A wire bonder feels its tool touch the work when a light rocker lifts. An inductive distance probe watches the rocker's aluminium lever, and needs something on the lever that it can measure reliably.

- The probe is 8 mm in diameter, measures 0 to 3 mm and is calibrated on mild steel.
- It points squarely at the lever, 92 mm above the rocker's pivot. At rest its face is 3.1 mm from the lever's.
- The lever is 12 mm wide there, and flat.
- The rocker lifts by up to 1.5°, which moves the lever toward the probe. Nothing may touch the probe.
- The bond force goes down to 15 cN, so mass on the lever must stay small.
- Clean room, 20 to 25 °C, two shifts; no rust.
- One per machine, 60 machines a year.

The probe is calibrated on mild steel and the lever is aluminium, so I glue a small steel disc to the lever. It is cut by laser from DC01 sheet and zinc-plated against rust. Glue needs no holes in the measured face and no screws that add weight.

The thickness follows from the travel. At the probe's upper edge, 96 mm above the pivot, the lever moves 96 x sin 1.5° = 2.5 mm. Of the 3.1 mm that leaves 0.6. A disc of 0.5 stays about 0.1 clear, while one of 1 mm would strike the probe. At rest the gap is 2.6, within the probe's range. A glue film of 0.05, the zinc and some 0.04 of tolerance on the sheet could use up that 0.1, and the disc would touch. So the probe, which has a thread and a lock nut, must be set after gluing, with its face 2.6 from the disc's and not 3.1 from the lever's. Then the 0.1 remains, however thick the glue and the disc turn out.

The diameter is 11: it covers the 8 mm probe with 1.5 to spare all round, and fits the 12 mm lever. The disc weighs 95 mm² x 0.5 x 0.00785 = 0.37 g.

The model, in CadQuery:

```python
"""Probe target."""

import cadquery as cq

PROBE_TARGET = (11, 0.5)

diameter, height = PROBE_TARGET
result = cq.Workplane("XY").circle(diameter / 2).extrude(height)
```
